In a rubber track unit, this piece ties the upright plate that carries the drive motor to the end of the main beam. Sizes are from the sprocket's axis (height) and the track's middle (sideways).

1. The beam's end, 50 mm wide, reaches from 91 below to 9 above the axis, on the middle.
2. The motor plate meets the opposite face edge-on. It is 20 mm thick, from 33 to 53 inboard, and reaches 110 above and below. The sprocket's teeth turn only 5 mm from that same face, up to 10 either side of the middle, so nothing may stand out there.
3. The belt's guide horns pass below and above, up to 33 either side of the middle at their feet and 27 at their tips, which are 131 from the axis. Leave at least 35 below for stones and mud, and 15 above.
4. Stay within the belt's edges, 115 each side.
5. Loads: 6.5 kN upward at the sprocket, 182 mm from the motor plate's joint; motor torque up to 1,350 N m; and with that torque the belt's pull on the sprocket, about 9 kN toward the beam.
6. Hands reach it during service. 400 a year, for left and right units.

The motor plate is offset sideways from the beam, so this piece is bent out of its own plane between the two. Thickness is what counts, and I use 20 mm S355 plate. It is laser cut, since a flat outline needs no tooling.

The sheet is 220 mm high, to match the motor plate's whole edge, and 144 mm wide, from 108 inboard to 36 outboard. Its straight top edge passes 21 mm under the upper horns.

Below, a full-height sheet would leave only 21 mm over the lower horns. From 33 inboard to the outboard edge I therefore cut it up to the beam's underside, which leaves 40 mm. The notch's inner corner has a 10 mm radius, because a sharp one would start a crack there. It hangs up to 10 mm below the beam's underside, but beside the horns' tips, and over their edge 39 mm remain. The other corners have 2 mm, and tumbling breaks the cut edges for the hands.

Both faces are plain, so the same piece turned over serves the other side.

The part in CadQuery (millimetres):

```python
"""Bracket. X is outboard and Y up; it is turned over for the other side."""

import cadquery as cq

PATH_Z = 42  # the track's roller path above the floor
WHEEL_D = 146
SINK = 1  # wheels press this far into the rubber
ROLLER_Z = PATH_Z + WHEEL_D / 2 - SINK
SPROCKET_PATH_R = 163
SPROCKET_Z = PATH_Z + SPROCKET_PATH_R
THICK_T = 20
BEAM_Z = ROLLER_Z  # the axles lie half sunk in its underside
BRACKET_H, BRACKET_IN, BRACKET_OUT = 220, 108, 36
HORN_LANE, LANE_R = 33, 10  # this far each side of the middle the bracket hangs no lower than the beam, 40 above the horns, but for the radius in the notch's corner

root = (-HORN_LANE, BEAM_Z - SPROCKET_Z)
notch_corner = cq.selectors.NearestToPointSelector((*root, 0))

bracket = (
    cq.Workplane("XY")
    .polyline(
        [
            (-BRACKET_IN, -BRACKET_H / 2),
            (-HORN_LANE, -BRACKET_H / 2),
            root,
            (BRACKET_OUT, BEAM_Z - SPROCKET_Z),
            (BRACKET_OUT, BRACKET_H / 2),
            (-BRACKET_IN, BRACKET_H / 2),
        ]
    )
    .close()
    .extrude(THICK_T / 2, both=True)
    .edges(cq.selectors.StringSyntaxSelector("|Z") - notch_corner)
    .fillet(2)
    .edges("|Z")
    .edges(notch_corner)
    .fillet(LANE_R)
)

result = bracket
```
